Fixed axle for a small idle pinion in an aluminium gripper body. Heights are from the floor on which the pinion runs.
- Seat: a blind hole, 5 H7, 2.7 deep. Its last 0.5 is only 4.8 across.
- Pinion: bore 3.0, 4.45 high, teeth in the lowest 2.4. It is dropped on from above and must run with hardly any play, since play shifts the jaws' centre.
- Load: two racks push the pinion the same way, 87 N each, so 174 N sideways at about 1.25 up.
- A screw passes over the axle at 4.63.
- The axle must hold without any fastener above it, yet come out upward for repair.
- Greased, 0.58 of a turn to and fro, all shift.
- 1,000 a year.

The 174 N bends the journal at its foot by 174 x 1.25 = 218 N·mm, or 83 MPa on 2.985 mm. Wear matters more than strength, so the axle is O1 tool steel, turned and hardened, with shank and journal ground in one holding to keep them in line.

The shank is 5.03, a press fit in the 5 mm hole. A 4.6 pilot finds the hole, passes its narrow end and stops on its floor, which sets the height. With 0.4 of play at the mouth the pilot can't keep the axle upright, so it is pressed in by a sleeve that fits closely over the journal, stands square in the press and pushes on the shank's shoulder. The journal has 0.015 of play in the pinion and is 2.9 high, taller than the teeth. Above it come a 2 mm neck and a 2.8 head, under which a forked puller grips. The head passes the pinion's bore and ends at 4.3, below the screw.

The model, in CadQuery:

```python
"""Pinion axle. Axis Z, origin level with the floor on which the pinion runs; the pilot stops on the floor of its hole."""

import cadquery as cq

AXLE_HOLE_D = 5
AXLE_HOLE_DEPTH = 2.7
PINION_BORE = 3
AXLE_SHANK_D, AXLE_PILOT_D, AXLE_PILOT_L = AXLE_HOLE_D + 0.03, 4.6, 0.6
AXLE_JOURNAL_D, AXLE_JOURNAL_L, AXLE_EDGE = PINION_BORE - 0.015, 2.9, 0.15
AXLE_NECK_D, AXLE_NECK_L, AXLE_HEAD_D, AXLE_HEAD_T = 2, 0.8, 2.8, 0.6  # for a forked puller

pilot, shank, journal, neck, head = (size / 2 for size in (AXLE_PILOT_D, AXLE_SHANK_D, AXLE_JOURNAL_D, AXLE_NECK_D, AXLE_HEAD_D))
step, under_head = AXLE_PILOT_L - AXLE_HOLE_DEPTH, AXLE_JOURNAL_L + AXLE_NECK_L

result = (
    cq.Workplane("XZ")
    .polyline([
        (0, -AXLE_HOLE_DEPTH), (pilot, -AXLE_HOLE_DEPTH), (pilot, step - (shank - pilot) / 2), (shank, step + (shank - pilot) / 2), (shank, 0),
        (journal, 0), (journal, AXLE_JOURNAL_L), (neck, AXLE_JOURNAL_L), (neck, under_head), (head, under_head),
        (head, under_head + AXLE_HEAD_T - AXLE_EDGE), (head - AXLE_EDGE, under_head + AXLE_HEAD_T), (0, under_head + AXLE_HEAD_T),
    ])
    .close()
    .revolve(360, (0, 0), (0, 1))
)
```
